A moulded cover protects the encoder on a motor's rear plate. This piece seals the joint to IP65, and 400 a year are needed. Datum: the motor axis.

- Rear plate: flat, milled and anodised.
- Cover rim: 66 mm square outside, corners cut at 45° to leave 39 mm flats, then rounded to 5 mm. The wall is 2.5 mm thick.
- At each corner the cover's foot widens inward round an M3 screw at x, y = ±23.5 mm, to 6 mm from the screw's centre.
- The room inside the rim must stay open for a circuit board and a lead.
- The plastic cover must not bend between screws.
- Oil mist, cleaning water, -20 °C to the warmth of the motor.

The joint is flat and the screws are small, so a soft flat gasket is enough. An O-ring would need a groove that fits under a rim only 2.5 mm wide.

NBR resists both oil and water. The sheet is 1 mm thick and is squeezed by about 0.15 mm, which takes up small waves in the moulded rim without a heavy screw load that would bend the cover.

The gasket follows the rim and is 2.5 mm wide along the sides. At the corners it widens into pads that match the cover's feet. Each pad has a 3.4 mm hole, with about 2.2 mm of rubber on the outer side of it and 4.3 mm on the inner side. The screw heads are outside the cover, so water can creep down a screw into this hole; the inner 4.3 mm keeps it from the encoder. The inner corners beside the pads are rounded to 1.2 mm, because sharp ones tear when the thin ring is handled.

The whole outline, with its holes, is cut from sheet in one stroke of a steel-rule die, a cheap tool for this volume.

CAD program (CadQuery, mm):

```python
"""Cover gasket."""

import math
import cadquery as cq

CLEAR = {3: 3.4, 4: 4.5, 5: 5.5, 6: 6.6, 8: 9, 10: 11}
COVER_W = 66
COVER_FLAT = 39
COVER_WALL = 2.5
SCALLOP = 7
COVER_SCREW = 23.5
GASKET_T = 1


def cover_outline(inset=0):
    width = COVER_W - 2 * inset
    across_corners = (COVER_W + COVER_FLAT) / math.sqrt(2) - 2 * inset
    corners = (
        cq.Workplane("XY")
        .rect(across_corners, across_corners)
        .extrude(GASKET_T)
        .rotate((0, 0, 0), (0, 0, 1), 45)
    )
    return (
        cq.Workplane("XY")
        .rect(width, width)
        .extrude(GASKET_T)
        .intersect(corners)
        .edges("|Z")
        .fillet(5 - inset)
    )


def cover_scallops(width):
    return (
        cq.Workplane("XY")
        .polarArray(math.hypot(COVER_SCREW, COVER_SCREW) + SCALLOP / 2, 45, 360, 4)
        .slot2D(SCALLOP + width, width)
        .extrude(GASKET_T)
    )


def is_scallop_corner(edge):
    x, y = abs(edge.Center().x), abs(edge.Center().y)
    return abs(x - y) < SCALLOP + COVER_WALL and x + y > 2 * COVER_SCREW + 1


def gasket_window():
    return (
        cover_outline(COVER_WALL)
        .cut(cover_scallops(SCALLOP + 2 * COVER_WALL))
        .edges("|Z")
        .filter(is_scallop_corner)
        .fillet(1.2)
    )


screw_holes = (
    cq.Workplane("XY")
    .rarray(2 * COVER_SCREW, 2 * COVER_SCREW, 2, 2)
    .circle(CLEAR[3] / 2)
    .extrude(GASKET_T)
)

result = cover_outline().cut(gasket_window()).cut(screw_holes)
```
